- One of seven equal sheets that, with a pierced end sheet, form the stator core of an outer-rotor motor: 140,000 a year.
- Stack height 2.8 mm for all eight sheets.
- Datum: the axis. The core is glued on an 8.66 mm tube with 0.04 mm play.
- An eight-pole magnet with a 27.6 mm bore turns outside it; radial gap 0.3 mm.
- Six coils, 60° apart. Each needs a former with 0.8 mm walls and 0.1 mm play, and 1 mm of wire all round, between radii 6.7 and 10.5 mm.
- Flux through a coil about 14 µWb, alternating at 560 Hz at full speed.
- Detent torque must stay under 1 mN m.
- Sheets must hold together before gluing. The end sheet has six 1 mm holes at radius 12 mm, one on each coil's axis.

At 560 Hz thin silicon steel keeps eddy losses down, so the sheet is 0.35 mm M270-35A. With 140,000 a year, a progressive die blanks the sheets and locks them in the same tool.

The teeth are 3.3 mm wide: 14 µWb over 3.3 × 2.8 mm is 1.5 T. Beside each tooth the yoke is about 1.7 mm thick, enough for half that flux. Its six flats lie 5.8 mm from the axis, which leaves the formers their room.

The outside is 27 mm, for the 0.3 mm gap, and the bore is 8.7 mm. The pole shoes taper to tips of about 0.6 mm. The slots open 4.8 mm, a width at which the pulls on a shoe's two tips cancel and the detent torque stays low.

In each shoe a slug is sheared only part way. It leaves a pit 0.2 mm deep below and a 0.2 mm stud above. The stud is 1.02 mm across, 0.02 mm tight in the next sheet's 1 mm pit.

The model, in build123d:

```python
"""Lamination. The other sheets: their slugs are sheared only half through, which leaves a pit below and a stud above."""

import math
from build123d import *

CORE_BORE = 8.7
TEETH = 6
SHEET_T = 0.35
CORE_D = 27
YOKE_R = 5.8  # to the flats that the teeth stand on
TOOTH_W = 3.3
SHOE_R = 11.4  # to the underside of the pole shoes
SHOE_FLAT = 4.8  # beyond this width they taper to their tips
SHOE_TIP = 0.6
SLOT_OPENING = 4.8  # at this width the pulls on a shoe's two tips cancel, and the detent torque stays under 0.5 mN m
CORE_CORNER = 0.2
LOCK_D = 1  # a half-sheared stud in each shoe locks a sheet to the next
LOCK_TIGHT = 0.02  # the stud is so much larger than the pit
LOCK_H = 0.2
LOCK_R = 12


def slot_outline():
    """The room between two teeth, on +x: from the yoke's corner out through the opening between the shoes."""
    half = 180 / TEETH
    tip = math.sqrt(CORE_D**2 - SLOT_OPENING**2) / 2 - SHOE_TIP
    flank = [Vector(r, -y).rotate(Axis.Z, half) for r, y in ((YOKE_R, TOOTH_W / 2), (SHOE_R, TOOTH_W / 2), (SHOE_R, SHOE_FLAT / 2))]
    side = [*((p.X, p.Y) for p in flank), (tip, SLOT_OPENING / 2), (CORE_D / 2 + SHEET_T, SLOT_OPENING / 2)]
    with BuildSketch() as slot:
        Polygon((YOKE_R / math.cos(math.radians(half)), 0), *[(x, -y) for x, y in side], *reversed(side), align=None)
        fillet(slot.vertices(), CORE_CORNER)
    return slot.sketch


def make_end_lamination():
    """The last sheet of the core, pierced for the studs of the one before: a six-sided yoke, and six teeth, the first on +x."""
    slot = slot_outline()
    with BuildPart() as lamination:
        with BuildSketch():
            Circle(CORE_D / 2)
            Circle(CORE_BORE / 2, mode=Mode.SUBTRACT)
            with PolarLocations(0, TEETH, 180 / TEETH):
                add(slot, mode=Mode.SUBTRACT)
            with PolarLocations(LOCK_R, TEETH):
                Circle(LOCK_D / 2, mode=Mode.SUBTRACT)
        extrude(amount=SHEET_T)
    return lamination.part


with BuildPart() as lamination:
    add(make_end_lamination())
    with BuildSketch(Plane.XY.offset(LOCK_H)):
        with PolarLocations(LOCK_R, TEETH):
            Circle((LOCK_D + LOCK_TIGHT) / 2)
    extrude(amount=SHEET_T)

result = lamination.part
```
